- Right-hand post of a gantry; carries a beam's end and leads its harness up.
- Datum: x = 0 on the base's side wall, outward positive; y = 0 mid-depth, rearward positive; z = 0 at the foot.
- Base: M8 at y ±25, z 25 and y ±11, z 122; 5 mm dowels at y ±25, z 50.
- Beam end, also at x = 0: M8 at y 25, z 493 and 579; dowels at y 8, z 496 and 576. Beam top z 589.
- Screws can be reached only from outside.
- A sheet cover lies on the front at y -42.5. Its two lips, 7.5 deep at z 483 and 589, must slide out sideways. Its M4 screws enter at x 24, z 510 and 562.
- Another sheet lies on the top, z 589; its M3 screw enters at x 17.5, y 39.5.
- Seven cables up to 6 mm enter from the base at z 92 and leave rearward near z 518.
- End buffer: M4 at x 0, y -31, z 536.
- Sideways force 170 N at the beam; sway under 0.1 mm.
- 200 a year.

The cables want a hollow post and the sway wants a stiff one, so I draw a 35 x 85 mm box in 6063, extruded, with walls of 5 mm inside, 4 outside and 6 at the ends. Its second moment across the thin way is 195,000 mm⁴. Over the 371 mm between the upper base screws and the lower beam screws, held at both ends, 170 N moves it FL³/12EI = 0.05 mm.

The M8 heads bear on the 5 mm inner wall and pass through 15 mm holes in the outer one, so tightening never squeezes the box. Each dowel pair gets one round hole and one slot of 6 x 5.03 mm pointing at it, which takes up the scatter in their distance.

A 66 x 18 mm slot lets the harness in, and a 24 x 68 mm window in the rear wall lets it out. Two notches, 7 high and 8 deep, pass the cover's lips with 0.5 mm to spare.

The model, in CadQuery:

```python
"""Right column. Hollow extrusion; its screws bear on the inner wall and go in through holes in the outer one.

Screws, dowels, window and harness slot are given from the machine's origin, where the column's datum is (415, 414.02, 12); the solid is built on that datum.
"""

import cadquery as cq


def grid(us, vs):
    """Every point with one of these pairs of coordinates; a single number stands for itself."""
    us, vs = (v if isinstance(v, (list, tuple)) else [v] for v in (us, vs))
    return [(u, v) for u in us for v in vs]


def pair(half, middle=0):
    return [middle - half, middle + half]


SKIN_T = 1.52
PITCH = {3: 0.5, 4: 0.7, 5: 0.8, 6: 1, 8: 1.25}  # ISO metric coarse
CLEAR = {3: 3.4, 4: 4.5, 5: 5.5, 6: 6.6, 8: 9}  # ISO 273 medium
LEAD_IN, RUNNING_PLAY = 0.5, 0.03
DOWEL_D = 5
DOWEL_SLOT = (6, DOWEL_D + RUNNING_PLAY)  # takes up the scatter in the distance of two dowels: length, width
BASE_HALF = 415
TRAY_Z, DECK_Z = 12, 170  # top faces
BAR_H = 20
BAR_SCREW = 11
FLOOR_T = 8
COVER_Z = 48
BUFFER_Z = 35
Y_FLOOR_Z = DECK_Z + 30 - COVER_Z
BEAM_FRONT, BEAM_TOP, BEAM_H = 370, 601, 106
BEAM_Z = BEAM_TOP - BEAM_H / 2
BEAM_FLOOR_Y = BEAM_FRONT + COVER_Z
BEAM_PORT_X = 43
BEAM_PORT_Z = -21
BEAM_DOWEL_X = 40
COLUMN_W, COLUMN_D = 35, 85
COLUMN_Y = BEAM_FRONT + SKIN_T + COLUMN_D / 2
COLUMN_H = BEAM_TOP - TRAY_Z
COLUMN_INNER, COLUMN_OUTER, COLUMN_END = 5, 4, 6  # walls
COLUMN_WINDOW = (24, 68, 530)  # cable window at the rear: width, height, middle
BAR_Z = Y_FLOOR_Z - FLOOR_T
# on the side walls: y, z
COLUMN_BAR_SCREWS = grid(pair(BAR_SCREW, COLUMN_Y), BAR_Z - BAR_H / 2)
COLUMN_BOLTS = grid(pair(25, COLUMN_Y), 37)
COLUMN_DOWELS = grid(pair(25, COLUMN_Y), 62)
BEAM_SCREWS = grid(BEAM_FLOOR_Y - BEAM_PORT_Z, pair(BEAM_PORT_X, BEAM_Z))
BEAM_DOWELS = grid(BEAM_FLOOR_Y + FLOOR_T / 2, pair(BEAM_DOWEL_X, BEAM_Z))
# on the front wall: x, z
BEAM_COVER_SCREWS = grid(439, pair(26, BEAM_Z))
COLUMN_NOTCH = (7, 8)
COLUMN_NOTCH_Z = [BEAM_TOP - BEAM_H + COLUMN_NOTCH[0] / 2 - 1, BEAM_TOP - COLUMN_NOTCH[0] / 2]
COLUMN_TOP_SCREW = (COLUMN_W / 2, (COLUMN_D - COLUMN_END) / 2, COLUMN_H)  # from the column's datum
HARNESS_SLOT, HARNESS_Z = (66, 18), 104  # from the column into the base

# Wall faces, with the machine's coordinates in their planes
INNER_FACE = cq.Workplane("YZ", origin=(0, -COLUMN_Y, -TRAY_Z))
OUTER_FACE = cq.Workplane("YZ", origin=(COLUMN_W, -COLUMN_Y, -TRAY_Z))
FRONT_FACE = cq.Workplane("XZ", origin=(-BASE_HALF, -COLUMN_D / 2, -TRAY_Z))


def hole_and_slot(body, spots, angle):
    """For a pair of dowels: a reamed hole places the piece, and a slot that points at the hole keeps it from turning."""
    first, second = spots
    for flare, depth, taper in ((0, COLUMN_INNER, 0), (LEAD_IN, LEAD_IN, 45)):
        length, width = [side + 2 * flare for side in DOWEL_SLOT]
        body = (
            body.copyWorkplane(INNER_FACE)
            .pushPoints([first])
            .circle(DOWEL_D / 2 + flare)
            .cutBlind(depth, taper=taper)
            .copyWorkplane(INNER_FACE)
            .pushPoints([second])
            .slot2D(length, width, angle)
            .cutBlind(depth, taper=taper)
        )
    return body


def blind_tap(body, spot, size, depth):
    """A thread of that depth, in a hole drilled three pitches deeper."""
    core = round(size - PITCH[size] + 0.001, 1)
    for d, length in ((size, depth), (core, depth + 3 * PITCH[size])):
        body = body.copyWorkplane(cq.Workplane("XY", origin=spot)).circle(d / 2).cutBlind(-length)
    return body


hollow = (
    cq.Workplane("XY")
    .box(COLUMN_W - COLUMN_INNER - COLUMN_OUTER, COLUMN_D - 2 * COLUMN_END, COLUMN_H, centered=(False, True, False))
    .edges("|Z")
    .fillet(1)
    .translate((COLUMN_INNER, 0, 0))
)
column = (
    cq.Workplane("XY")
    .box(COLUMN_W, COLUMN_D, COLUMN_H, centered=(False, True, False))
    .edges("|Z")
    .fillet(1)
    .cut(hollow)
)

column = (
    column.copyWorkplane(INNER_FACE)
    .pushPoints([(COLUMN_Y, HARNESS_Z)])
    .slot2D(*HARNESS_SLOT)
    .cutBlind(COLUMN_INNER)
)

window_w, window_h, window_z = COLUMN_WINDOW
window = (
    cq.Workplane("XY")
    .box(window_w, COLUMN_END, window_h)
    .edges("|Y")
    .fillet(4)
    .translate(((COLUMN_W + COLUMN_INNER - COLUMN_OUTER) / 2, (COLUMN_D - COLUMN_END) / 2, window_z - TRAY_Z))
)
column = column.cut(window)

notch_h, notch_d = COLUMN_NOTCH
for z in COLUMN_NOTCH_Z:
    notch = cq.Workplane("XY").box(COLUMN_W, notch_d, notch_h)
    column = column.cut(notch.translate((COLUMN_W / 2, (notch_d - COLUMN_D) / 2, z - TRAY_Z)))

screws = COLUMN_BAR_SCREWS + COLUMN_BOLTS + BEAM_SCREWS
column = (
    column.copyWorkplane(INNER_FACE)
    .pushPoints(screws)
    .circle(CLEAR[8] / 2)
    .cutBlind(COLUMN_INNER)
    .copyWorkplane(OUTER_FACE)
    .pushPoints(screws)
    .circle(15 / 2)
    .cutBlind(-COLUMN_OUTER)
)

column = hole_and_slot(column, COLUMN_DOWELS, 0)
column = hole_and_slot(column, BEAM_DOWELS, 90)

column = (
    column.copyWorkplane(INNER_FACE)
    .pushPoints([(BEAM_FLOOR_Y - BUFFER_Z, BEAM_Z)])
    .circle(4 / 2)
    .cutBlind(COLUMN_INNER)
    .copyWorkplane(FRONT_FACE)
    .pushPoints(BEAM_COVER_SCREWS)
    .circle(4 / 2)
    .cutBlind(-COLUMN_END)
)
column = blind_tap(column, COLUMN_TOP_SCREW, 3, 7)

result = column
```
